- Holds a glider's propeller shaft, in open sea water on all sides.
- Distances aft from the end face of the thruster's case. The case is 70 mm across, with a 52 mm bore that is free for the first 2 mm, and six M4 threads on a 61 mm circle.
- Two ceramic bearings, 8 x 22 x 7 mm, at 8 to 15 and 37 to 44 mm. A collar on the shaft keeps their inner rings apart.
- The propeller's duct slips over the rear end: bore 35.4 mm, 14 mm long. Its end plate lies at 44 mm, keeps the bearings in, and has four M3 screws on a 28 mm circle that reach 7 mm in.
- The tail's skin has a 37 mm hole round this part, from 14 to 18 mm.
- Thrust: up to 40 N forward. Speed: 2600 rpm.
- Yearly number: 20.

Both bearings sit in one straight 22.01 mm bore, cut in a single pass so that the shaft cannot bind. The fit is loose enough to push the rings in by hand; ceramic should not be pressed. At 8 mm the bore steps down to 18 mm. That step takes the forward thrust on the front bearing's outer ring and stays clear of the inner one.

A 2 mm spigot, 51.94 mm across, centres the part in the case, and a 6 mm flange of 70 mm takes the six screws. Behind it the body is a plain 35 mm cylinder: it passes the skin with 1 mm to spare and guides the duct. Four M3 threads, 8.5 mm deep, hold the duct's plate. They leave only 1.5 mm of metal to the bearing bore, which is acceptable since they carry a printed duct and little more.

Water stands on both sides, so there is no pressure to resist, and black-anodised 6061 is enough.

The part in CadQuery (millimetres):

```python
"""Bearing nose. Z runs aft from the spigot's front end, 2 mm ahead of the case's end face.
BEARING_NOSE, NOSE_END and WET_BEARINGS are distances from the glider's nose tip."""

import math
import cadquery as cq

PITCH = {3: 0.5, 4: 0.7, 5: 0.8, 6: 1, 8: 1, 10: 1.5, 12: 1, 16: 1, 9.73: 0.907, 11.11: 1.27}  # M8, M12 and M16 are fine
CLEAR = {3: 3.4, 4: 4.5, 5: 5.5, 6: 6.6, 10: 11}


def ring_of(radius, count, start=0.0, centre=(0, 0)):
    """Evenly spaced places on a circle."""
    turns = [math.radians(start + 360 * k / count) for k in range(count)]
    return [(centre[0] + radius * math.cos(t), centre[1] + radius * math.sin(t)) for t in turns]


SCREW_BEARING = (8, 12.5, 22, 7)
HOUSING_D = 70
CUP_SEAT = 52
HOUSING_SCREWS = ring_of(30.5, 6)
BEARING_NOSE = 2150
NOSE_END = 2196
WET_BEARINGS, WET_SEAT = (2160, NOSE_END - SCREW_BEARING[3]), 22.01  # H7: ceramic rings are not pressed
NOSE_D = 35
DUCT_SCREWS = ring_of(14, 4)


def post(spots, d, start, end):
    """Cylinders along Z."""
    return cq.Workplane("XY", origin=(0, 0, start)).pushPoints(spots).circle(d / 2).extrude(end - start)


def tap_drill(d):
    return round((d - PITCH[d]) * 20) / 20


def blind_thread(spots, d, start, end):
    """Threads from start to end, drilled three pitches further."""
    drilled = end + math.copysign(3 * PITCH[d], end - start)
    return post(spots, d, start, end).union(post(spots, tap_drill(d), end, drilled))


BEARING_NOSE_L = NOSE_END - BEARING_NOSE
SEAT_Z = WET_BEARINGS[0] - BEARING_NOSE
SPIGOT_R = CUP_SEAT / 2 - 0.03
BEARING_NOSE_SECTION = [
    (9.5, 0), (SPIGOT_R - 0.5, 0), (SPIGOT_R, 0.5), (SPIGOT_R, 2),
    (HOUSING_D / 2 - 0.3, 2), (HOUSING_D / 2, 2.3), (HOUSING_D / 2, 7.5), (HOUSING_D / 2 - 0.5, 8),
    (NOSE_D / 2, 8), (NOSE_D / 2, BEARING_NOSE_L - 0.5), (NOSE_D / 2 - 0.5, BEARING_NOSE_L),
    (WET_SEAT / 2 + 0.3, BEARING_NOSE_L), (WET_SEAT / 2, BEARING_NOSE_L - 0.3),
    (WET_SEAT / 2, SEAT_Z), (9, SEAT_Z), (9, 0.5),
]

nose = (
    cq.Workplane("XZ")
    .polyline(BEARING_NOSE_SECTION)
    .close()
    .revolve(360, (0, 0, 0), (0, 1, 0))
    .cut(post(HOUSING_SCREWS, CLEAR[4], 2, 8))
    .cut(blind_thread(DUCT_SCREWS, 3, BEARING_NOSE_L, BEARING_NOSE_L - 8.5))
)

result = nose
```
